- Carries a gripper's gear motor on a robot's tool flange. Origin: the flange's face; x points forward.
- An insulating plate, 125 mm across, covers the flange up to x = 8. Six insulating bushes of 11 mm lie on a 100 mm circle, the lowest at z = −50; their M8 screws go in from the front. An 8 mm steel pin, pressed into the cradle, stands at y = −50 and ends 2 mm short of the flange.
- The motor lies on the x axis: 80 mm square from x = 40, 90 mm square from x = 163 to 243, 4.7 kg. It is held from below by four M6 threads at x = 177 and 225, y = ±30. Its plug is on top.
- Peak jaw torque about x: 160 N m.
- The wrist behind the flange turns inside 132 mm.
- Spatter and dust. 20 a year.

The motor must drop in from above and its plug must stay free, so the cradle is a round trough, open above z = 8. As an A356 sand casting it joins flange wall, trough and motor bed without welds.

The shell is 174 mm across with an 8 mm wall. The flange wall is 17 mm thick behind a 3 mm recess, which centres on the insulating plate. Only plate, bushes and pin touch the cradle there, so it stays insulated from the arm. The bushes' collars seat in spot faces 19 mm across, cut from behind to x = 22, 3 mm under the wall's raw front. That leaves 14 mm between two machined faces, and the bushes' 13.5 mm bodies end 0.5 mm short of the plate. A sand casting may vary by more than that: with the collars on the raw front of a thin one, the bodies would press on the plate, and the cradle would stay loose.

The bed is milled at z = −45, and the screw heads seat at z = −70. That leaves 25 mm of metal, and M6 × 35 screws hold 10 mm in the motor. At peak torque each carries 160 / 0.060 / 2 = 1.3 kN. A 22 mm groove through the bed lets the driver reach the lowest flange screw. A skirt runs back to x = −36, 13 mm clear of the wrist.

The part in CadQuery (millimetres):

```python
"""Gripper cradle."""

import cadquery as cq

STOCK = 3  # machining allowance on castings
LEAD = 0.5  # lead-in chamfer of seats, spigots and shaft ends
SLIP = 0.03  # a pilot is so much under its seat
CLEAR = {3: 3.4, 4: 4.5, 5: 5.5, 6: 6.6, 8: 9, 10: 11, 12: 13.5, 16: 17.5, 20: 22}

H_TOOL_PIN = (50, 0)
H_TOOL_D = 125
INSULATOR_T = 8
CRADLE_PIN = (-H_TOOL_PIN[0], 0)
CRADLE_D, CRADLE_SKIRT, CRADLE_WALL, CRADLE_RING, CRADLE_END, CRADLE_RIM = 174, -36, INSULATOR_T + 14, 36, 238, 8
BUSH_D = 11
BUSH_SEAT = 19  # spot face under a bush's collar, which is 18 across
ACTUATOR = 90
ACTUATOR_GEARS = 163


def block(xs, ys, zs):
    """A box between three pairs of limits."""
    return (
        cq.Workplane("XY")
        .box(xs[1] - xs[0], ys[1] - ys[0], zs[1] - zs[0], centered=False)
        .translate((xs[0], ys[0], zs[0]))
    )


def across(x):
    """The workplane that looks along the cradle from x."""
    return cq.Workplane("YZ", origin=(x, 0, 0))


def actuator_screws(z):
    return cq.Workplane("XY", origin=(201, 0, z)).rarray(48, 60, 2, 2)


# The cast body, open at the top behind the ring
skin = (
    across(CRADLE_SKIRT)
    .circle(CRADLE_D / 2)
    .extrude(CRADLE_END - CRADLE_SKIRT)
    .faces("<X")
    .edges()
    .chamfer(3)
    .cut(block((CRADLE_RING, CRADLE_END + 1), (-100, 100), (CRADLE_RIM, 100)))
)

room = (
    across(CRADLE_WALL + STOCK)
    .circle((CRADLE_D - 16) / 2)
    .extrude(CRADLE_END + 30 - CRADLE_WALL - STOCK)
    .cut(block((ACTUATOR_GEARS, CRADLE_END + 31), (-46, 46), (-100, -ACTUATOR / 2)))  # bed of the actuator
    .union(block((ACTUATOR_GEARS - 10, CRADLE_END + 30), (-11, 11), (-60, -30)))  # way for the lowest flange screw and its driver
)

# Flange side: skirt, plate seat with its lead-in, and the opening in the wall
seat_r = H_TOOL_D / 2 + SLIP
mouth = INSULATOR_T - STOCK
flange_side = (
    cq.Workplane("XY")
    .polyline([
        (CRADLE_SKIRT - 1, 0),
        (CRADLE_SKIRT - 1, (CRADLE_D - 16) / 2),
        (mouth, (CRADLE_D - 16) / 2),
        (mouth, seat_r + LEAD),
        (mouth + LEAD, seat_r),
        (INSULATOR_T, seat_r),
        (INSULATOR_T, 18),
        (CRADLE_WALL + STOCK + 1, 18),
        (CRADLE_WALL + STOCK + 1, 0),
    ])
    .close()
    .revolve(360, (0, 0, 0), (1, 0, 0))
)

# Bushes and dowel, through the wall
bushes = across(mouth).polarArray(50, 30, 360, 6).circle(BUSH_D / 2).extrude(CRADLE_WALL + STOCK + 1 - mouth)
bush_seats = across(CRADLE_WALL).polarArray(50, 30, 360, 6).circle(BUSH_SEAT / 2).extrude(2 * STOCK)
dowel = across(mouth).pushPoints([CRADLE_PIN]).circle(8 / 2).extrude(CRADLE_WALL + STOCK + 1 - mouth)

# Actuator screws, with their seats on the underside
screws = actuator_screws(-100).circle(CLEAR[6] / 2).extrude(100 - ACTUATOR / 2 + STOCK)
screw_seats = actuator_screws(-100).circle(14 / 2).extrude(100 - 70)

result = (
    skin
    .cut(room)
    .cut(flange_side)
    .cut(bush_seats)
    .cut(bushes)
    .cut(dowel)
    .cut(screws)
    .cut(screw_seats)
)
```
